- Bearing block at the back end of a boat seat's slide plate. It carries the release rod and passes the seat's push to the lock bar. Positions are from the rod's axis.
- Rod: 6 mm, turns 18 degrees.
- Plate: its edge is 7.5 mm inward, its underside 3.5 mm up. The lip there is 13 mm wide and 3 mm thick, with a 5.5 mm hole 14.6 mm inward of the rod.
- Lock bar: a strip on the rod, 3 to 5.5 mm below the axis, reaching 21.8 mm inward. It ends 17.1 mm short of the plate's end, and its end face pushes on this block.
- Push along the rod: allow 1,126 N.
- A tool can reach it only from below.
- Salt spray; 15,000 a year.

Seen along the rod, everything this block needs is one outline, so it is a 17 mm slice of extruded 6061-T6, drilled once and anodised. That fills the space beside the bar to within 0.1 mm and leaves little play in the slide.

The eye is 11 mm across with a 6.3 mm bore for the rod. A 5 mm thick foot lies under the plate's lip and takes one M5 screw from below. If that screw had to carry the whole push it would see 1,126 / 14.2 = 79 MPa in shear.

The bar reaches 22 mm inward, and if it touched only the eye, the push would twist it. So a toe beyond the screw reaches down to the bar's underside and gives its inner end a face too. The toe starts 19.3 mm from the rod, which leaves 0.45 mm beside the 8.5 mm screw head.

The model, in CadQuery:

```python
"""Rear knuckle."""

import cadquery as cq

PLATE_W = 178
PLATE_H = 22
LIP_W = 13
CORNER_R = 3.5
ROD_D = 6
ROD_OUT = 7.5
ROD_DOWN = 3.5
KNUCKLE_D, KNUCKLE_L, KNUCKLE_FOOT, KNUCKLE_SCREW_Y, KNUCKLE_HOLE = 11, 17, 5, 14.6, 5.5
BAR_T = 2.5
BAR_W = 21.8
HEAD_ROOM = 9.2

# An eye on a foot. The lock bar's end bears on the eye and on a toe beyond the screw.
under, toe, web = ROD_DOWN - KNUCKLE_FOOT, ROD_OUT + LIP_W, KNUCKLE_SCREW_Y + HEAD_ROOM / 2 + 0.1
back, low = BAR_W + 0.2, -ROD_D / 2 - BAR_T

eye = cq.Workplane("YZ").circle(KNUCKLE_D / 2).extrude(KNUCKLE_L / 2, both=True)

foot = (
    cq.Workplane("YZ")
    .polyline([(0, under), (toe, under), (toe, ROD_DOWN + 1), (0, ROD_DOWN + 1)])
    .close()
    .extrude(KNUCKLE_L / 2, both=True)
)

toe_end = (
    cq.Workplane("YZ")
    .polyline([
        (web - 2, under),
        (web, under),
        (web, low),
        (back, low),
        (back, under + 1),
        (toe, ROD_DOWN - 1),
        (web - 2, ROD_DOWN - 1),
    ])
    .close()
    .extrude(KNUCKLE_L / 2, both=True)
    .edges("|X")
    .edges("<Z")
    .fillet(0.6)
)

plate = (
    cq.Workplane("YZ")
    .center(ROD_OUT + PLATE_W / 2, ROD_DOWN + PLATE_H / 2)
    .rect(PLATE_W, PLATE_H)
    .extrude(KNUCKLE_L, both=True)
    .edges("|X")
    .fillet(CORNER_R)
)

rod = cq.Workplane("YZ").circle(ROD_D / 2 + 0.15).extrude(KNUCKLE_L, both=True)

screw = (
    cq.Workplane("XY")
    .center(0, KNUCKLE_SCREW_Y)
    .circle(KNUCKLE_HOLE / 2)
    .extrude(KNUCKLE_D, both=True)
)

knuckle = eye.union(foot).union(toe_end).cut(plate).cut(rod).cut(screw)

result = knuckle
```
